Two carriages share one track. A slot sensor on the first must notice the second before their rubber stops touch; this part, on the second carriage, triggers it.

Datum: middle of the second carriage, −x toward the first, outward from the carriage's side, z above the axis's underside.
- Fixing: M3 threads at x −45.5, z 59 and z 67.
- On the same side of the carriage, the read head's bracket starts at x −31 and runs away from the first carriage (z 46.5 to 58.5, 10 mm outward). It may not be hit either.
- Sensor slot: 5 mm wide, centred 8.5 mm out, open at the top, floor at z 64.5, top at z 74.
- At the trip point the middle of the sensor's fork is at x −93.
- The stops touch 5 mm later and can give 10 mm more. The sensor's mounting block (z 48.5 to 58.5) then reaches x −65, and the sensor itself x −71.5. Neither may be hit.
- Height must be adjustable at assembly.
- 300 a year, accelerations up to 130 m/s².

The trigger has to reach 47.5 mm ahead of its screws and 8.5 mm outward. A cranked strip of 1 mm stainless 304 does that: laser cut, bent twice and tumbled, with no tooling to pay for.

The fixing plate ends at x −62, 3 mm short of where the block can come. From its top edge a strip 8 mm high runs on, steps outward by x −66 and continues to x −93. The step stays 5.5 mm clear of the sensor at full squeeze.

In the slot the strip has 2 mm free on each side. It covers z 68 to 76, so it fills the upper 6 mm of the slot and passes 3.5 mm above the floor.

For height, the upper screw sits in a round hole and the lower one in a slot along x. The plate swivels about the upper screw, and one degree moves the tip 0.8 mm. The read head's bracket is 0.5 mm from the plate's rear edge, and the plate's lower corner meets it after 1.9 degrees, so the tip can go down by 1.6 mm at most. Tightening both screws locks it.

The model, in build123d:

```python
"""Approach finger. Drawn on the carriage's side, with x and z as on the carriage. It swivels on its upper screw to set the finger's height."""

from math import radians, sin, tan
from build123d import *

CLEARANCE = {2.5: 2.9, 3: 3.4, 4: 4.5, 5: 5.5}
CARRIAGE_W = 137
SIDE_Y = CARRIAGE_W / 2
END_HOLES_Z = (59, 67)
SHORT = dict(length=100, tool_pitch=39, dowel_x=15, block_x=28, block_l=40, block_holes=(0,), teeth=6,
             keys=(12, 39), carrier_x=0, end_holes_x=-45.5, clips_x=(8.5, 23.5))
APPROACH_Y = -77
FINGER_T, FINGER_R, FINGER_W, FINGER_CORNER = 1, 1, 8, 1
FINGER_PLATE_X, FINGER_PLATE_Z, FINGER_STEP_X, FINGER_TIP_X, FINGER_SLOT = (-62, -31.5), (51, 76), -65, -93, 18


def rounding(before, corner, after):
    """Start, middle and end of the arc that rounds a corner (x, y, radius); the corner itself if it is sharp."""
    at = Vector(corner[:2])
    if len(corner) == 2:
        return [at]
    back, on = ((Vector(other[:2]) - at).normalized() for other in (before, after))
    half, radius = radians(back.get_angle(on) / 2), corner[2]
    return [at + back * radius / tan(half), at + (back + on).normalized() * (radius / sin(half) - radius), at + on * radius / tan(half)]


def outline(corners):
    """A face through corners (x, y) or (x, y, radius), anticlockwise."""
    turns = [rounding(corners[k - 2], corners[k - 1], corner) for k, corner in enumerate(corners)]
    lines = [Edge.make_line(turns[k - 1][-1], turn[0]) for k, turn in enumerate(turns)]
    arcs = [Edge.make_three_point_arc(*turn) for turn in turns if len(turn) == 3]
    return Face(Wire(lines + arcs))


FINGER_OUT = APPROACH_Y + SIDE_Y - FINGER_T / 2

(left, right), (bottom, top), step = FINGER_PLATE_X, FINGER_PLATE_Z, FINGER_STEP_X
with BuildPart() as part:
    with BuildSketch(Plane.XZ):
        add(outline([(left, bottom, FINGER_CORNER), (right, bottom, FINGER_CORNER), (right, top, FINGER_CORNER), (left, top)]))
        with Locations((SHORT["end_holes_x"], END_HOLES_Z[0])):
            SlotOverall(FINGER_SLOT, CLEARANCE[3], mode=Mode.SUBTRACT)
        with Locations((SHORT["end_holes_x"], END_HOLES_Z[1])):
            Circle(CLEARANCE[3] / 2, mode=Mode.SUBTRACT)
    extrude(amount=FINGER_T)
    with BuildSketch(Plane.XY.offset(top)):
        add(outline([(left, 0), (step - FINGER_T, 0, FINGER_R + FINGER_T), (step - FINGER_T, FINGER_OUT + FINGER_T, FINGER_R),
                     (FINGER_TIP_X, FINGER_OUT + FINGER_T), (FINGER_TIP_X, FINGER_OUT), (step, FINGER_OUT, FINGER_R + FINGER_T),
                     (step, -FINGER_T, FINGER_R), (left, -FINGER_T)]))
    extrude(amount=-FINGER_W)
    fillet(part.edges().filter_by(Axis.Y).group_by(Axis.X)[0], FINGER_CORNER)

result = part.part
```
